This is the iron of a servo motor's stator, built from twelve separate teeth so that each can be wound in the open. You design the sheet; the teeth are later closed into a ring and welded at the back.

Datum: motor axis. The ring is 55 mm outside, in a shrunk housing. The rotor is 34.6 mm across with ten poles, needs 0.5 mm of air, and puts a peak of about 0.9 T into the gap at up to 6,000 rpm. Each stack is 20 mm long and must hold together without glue during winding. An insulating cap on each end locates with a stud just under 1 mm thick, at radius 26.5 on the tooth's centre line. Each tooth takes 84 turns of 0.4 mm wire.

The motor runs at 100,000 a year, so 1.2 million stacks. Cost matters more than the last watt of iron loss.

Over a million stacks justify a progressive die. I take 0.5 mm M400-50A: 40 sheets make the 20 mm. At 500 Hz, 0.35 mm sheet would lose less, but takes 57 strokes, and 48 million strokes a year are plenty.

The tooth is 4.6 mm wide. It gathers about 0.74 x 0.9 T over a 9.3 mm pitch, so it runs at some 1.35 T and keeps room for the winding's own field. The back is 3 mm deep behind the tooth and about 1.8 mm at the joints. The shoe is 7.6 mm wide, to gather the flux and hold the coil.

Two half-sheared dimples, 1.2 mm across, press into the next sheet, so the die delivers finished stacks; two of them also stop the sheets from turning. With dimples in every sheet, each stack would grip the next too, and the stacks would not part. So the die pierces two 1.2 mm holes in place of the dimples in every fortieth sheet, the one at the end toward which the dimples stand out; the holes still grip the dimples of the sheet before. The program draws this end sheet too, but its result is the sheet with dimples, of which each stack has 39. One edge has a round tongue and the other a groove 0.02 mm larger in radius, which line up the closed ring. The outer corners are cut back by 0.3 mm so that the welds stay below the housing's seat. A 1 mm notch in the back takes the cap's stud.

The model, in CadQuery:

```python
"""Lamination. One sheet of a stator segment; its half-sheared dimples grip in the pits of the next"""

import math
import cadquery as cq

SLOTS = 12
SHEET_T = 0.5
STATOR_OD = 55
STATOR_BORE = 35.6
TOOTH_W, SHOE_W, SHOE_AT, YOKE_AT = 4.6, 7.6, 18.7, 24.5
TONGUE_AT, TONGUE_R = 26.4, 0.45
DIMPLES, DIMPLE_D, DIMPLE_H, DIMPLE_PRESS = [(20.5, 0), (23.5, 0)], 1.2, 0.25, 0.02
WELD_GROOVE, WELD_GROOVE_ANGLE = 0.3, 1.2  # keeps the weld spots below the seat
BACK_NOTCH_AT, BACK_NOTCH_W = 26.5, 1  # takes a stud of each insulator
HALF_SLOT = 180 / SLOTS
SLIDING_FIT = 0.02


def polar(radius, angle):
    return radius * math.cos(math.radians(angle)), radius * math.sin(math.radians(angle))


def slope(length, angle):
    return length * math.tan(math.radians(angle))


def segment_section():
    """One tooth along x with its share of the back: a tongue on one edge, a groove in the other, and a notch behind."""
    back, bore = STATOR_OD / 2, STATOR_BORE / 2
    tip = (math.sqrt(bore**2 - (SHOE_W / 2) ** 2), SHOE_W / 2)
    side = [tip, (SHOE_AT, SHOE_W / 2), (SHOE_AT, TOOTH_W / 2), (YOKE_AT, TOOTH_W / 2), (YOKE_AT, slope(YOKE_AT, HALF_SLOT)),
            polar(back - WELD_GROOVE, HALF_SLOT), polar(back, HALF_SLOT - WELD_GROOVE_ANGLE)]
    other = [(x, -y) for x, y in side]
    outline = (
        cq.Workplane("XY")
        .polyline(other)
        .threePointArc((back, 0), side[-1])
        .polyline(side[-2::-1], includeCurrent=True)
        .threePointArc((bore, 0), other[0])
        .close()
    )
    return (
        cq.Sketch()
        .face(outline.val())
        .push([polar(TONGUE_AT, HALF_SLOT)])
        .circle(TONGUE_R - SLIDING_FIT)
        .reset()
        .push([polar(TONGUE_AT, -HALF_SLOT)])
        .circle(TONGUE_R, mode="s")
        .reset()
        .push([(back, 0)])
        .slot(2 * (back - BACK_NOTCH_AT), BACK_NOTCH_W, mode="s")
        .reset()
        .clean()
    )


dimples = cq.Workplane("XY").pushPoints(DIMPLES).circle((DIMPLE_D + DIMPLE_PRESS) / 2).extrude(SHEET_T + DIMPLE_H)
pits = cq.Workplane("XY").pushPoints(DIMPLES).circle(DIMPLE_D / 2).extrude(DIMPLE_H)

lamination = cq.Workplane("XY").placeSketch(segment_section()).extrude(SHEET_T).union(dimples).cut(pits)

result = lamination
```
